Between the index and middle fingers of a therapy glove, two strips of 2 mm stretch cloth spread apart by 12 degrees. The gap between their edges is 2.8 mm where this part begins and about 9 mm at its outer end, 29 mm further toward the fingertips. The part begins about 11 mm beyond the axes of the two knuckles, and each finger has its own air valve, so one can bend while the other stays straight. It closes the gap and is sewn to both strips, gives as the two knuckles bend by different amounts up to 70 degrees, and carries a zigzag seam, 3.1 mm deep, across from one finger's edge to the other's near its outer end; 20,000 a year are needed, worn against the skin.

The web is a wedge, 29 mm long, and between its seams 9 mm wide at its root and 32 mm at its outer end. On each side 4 mm more laps onto the strip's outer face and leaves no slit, so the piece is cut 17 mm wide at its root and 40 mm at its outer end. Its slanting sides are 31 mm long, and are eased onto 29 mm of the strips' edges as they are sewn.

It is elastane jersey 0.5 mm thick, warp-knitted so that its cut edges don't run, with its greater stretch across the gap. Its laps lie on the strips' outer faces, so no step presses on the skin.

A flat neoprene web as wide as the gap would not give by the full 70 degrees. With one finger bent that far and the other straight, the strips' edges lie about 13 mm apart at the root (2 x 11 x sin 35°, and the gap) and 47 mm at the outer end (2 x 40 x sin 35°, and the gap), four to five times such a web's width. Faced neoprene stretches to about double, which is enough for a lag of some 24 degrees; beyond that it holds the bending finger back, drags its neighbour along or tears its seams. The jersey is therefore cut wider than the gap. Sewn to both strips, it stands over the gap in a fold, up to 12 mm high and away from the skin. The fold is used up at a lag of some 45 degrees. At 70 degrees the cloth has to stretch by only about half (13 / 9 and 47 / 32), and such jersey reaches double. The seam's designer is asked for a zigzag some 26 mm long, which crosses from one finger's edge to the other's and opens out with the cloth. Sew one sample and bend each finger alone by 70 degrees before the die is ordered.

The outer end has a notch, 7.5 mm wide at its mouth and 4.2 mm deep at its rounded bottom. It takes cloth away from the fork of the fingers, and its 2 mm radius leaves no sharp root where a tear could start. Behind the notch nearly 25 mm of whole cloth remains, enough for the zigzag to cross. The piece is cut flat, so a single stroke of a steel-rule die finishes it.

The part in build123d (millimetres):

```python
"""Knuckle web."""

import math
from build123d import *

CLOTH = 0.5  # elastane jersey, with its greater stretch across the gap
WEB_L = 29
WEB_WS = (9, 32)  # between the seams: wider than the gap, so that one finger can bend alone
WEB_LAP = 4  # on each side, onto the strips' outer faces
WEB_NOTCH, NOTCH_W = 6, 7.5  # depth before its bottom is rounded, and width at its mouth


def contour(corners):
    """A face through corners (x, y), or (x, y, radius) where one is rounded."""
    spots, ends, edges = [Vector(*c[:2]) for c in corners], [], []
    for k, (here, corner) in enumerate(zip(spots, corners)):
        back, on = (spots[k - 1] - here).normalized(), (spots[(k + 1) % len(spots)] - here).normalized()
        if len(corner) < 3 or not corner[2]:
            ends.append((here, None, here))
            continue
        half, r = math.radians(back.get_angle(on)) / 2, corner[2]
        ends.append((here + back * (r / math.tan(half)), here + (back + on).normalized() * (r / math.sin(half) - r), here + on * (r / math.tan(half))))
    for before, (start, middle, end) in zip(ends[-1:] + ends, ends):
        if (start - before[2]).length > 1e-6:
            edges.append(Edge.make_line(before[2], start))
        if middle is not None:
            edges.append(Edge.make_three_point_arc(start, middle, end))
    face = Face(Wire(edges))
    return face if face.normal_at().Z > 0 else -face


def both_sides(half):
    """The corners of one side and their mirror image in y."""
    return half + [(x, -y, *r) for x, y, *r in reversed(half) if y]


def oblong(x0, x1, y0, y1, r=0):
    return [(x0, y0, r), (x1, y0, r), (x1, y1, r), (x0, y1, r)]


def point(place, x=0, y=0, z=0):
    return (place * Pos(x, y, z)).position


def way(place, x=0, y=0, z=0):
    return point(place, x, y, z) - place.position


def allowance(angle, radius, thickness=CLOTH):
    return math.radians(abs(angle)) * (radius + thickness / 2)


def roll_hub(x, angle, radius, thickness):
    return Pos(x, 0, radius if angle > 0 else -radius - thickness)


def past_bends(bends, thickness=CLOTH):
    """Where the flat beyond these bends comes to lie."""
    place = Location()
    for x, angle, radius in bends:
        hub = roll_hub(x, angle, radius, thickness)
        place = place * hub * Rot(0, -angle, 0) * hub.inverse() * Pos(-allowance(angle, radius, thickness), 0, 0)
    return place


def rolled(blank, bends, thickness=CLOTH):
    """Cloth with its face at z = 0, rolled across x. Each bend is (where it starts, angle, inner radius); a positive angle turns up."""
    flat, start = contour(blank), -500
    with BuildPart() as cloth:
        for k, (x, angle, radius) in enumerate([*bends, (500, 0, 0)]):
            place = past_bends(bends[:k], thickness)
            extrude(place * (flat & contour(oblong(start, x, -500, 500))).face(), thickness, dir=way(place, z=-1))
            if angle:
                start = x + allowance(angle, radius, thickness)
                span = (flat & contour(oblong(x, start, -500, 500))).bounding_box()
                across = Plane.YZ.offset(x) * contour(oblong(span.min.Y, span.max.Y, -thickness, 0))
                revolve(place * across, Axis(point(place * roll_hub(x, angle, radius, thickness)), way(place, y=-angle)), abs(angle))
    return cloth.part


def knuckle_web_cut():
    return both_sides([(0, WEB_WS[0] / 2 + WEB_LAP), (WEB_L, WEB_WS[1] / 2 + WEB_LAP), (WEB_L, NOTCH_W / 2), (WEB_L - WEB_NOTCH, 0, 2)]), []


result = rolled(*knuckle_web_cut())
```
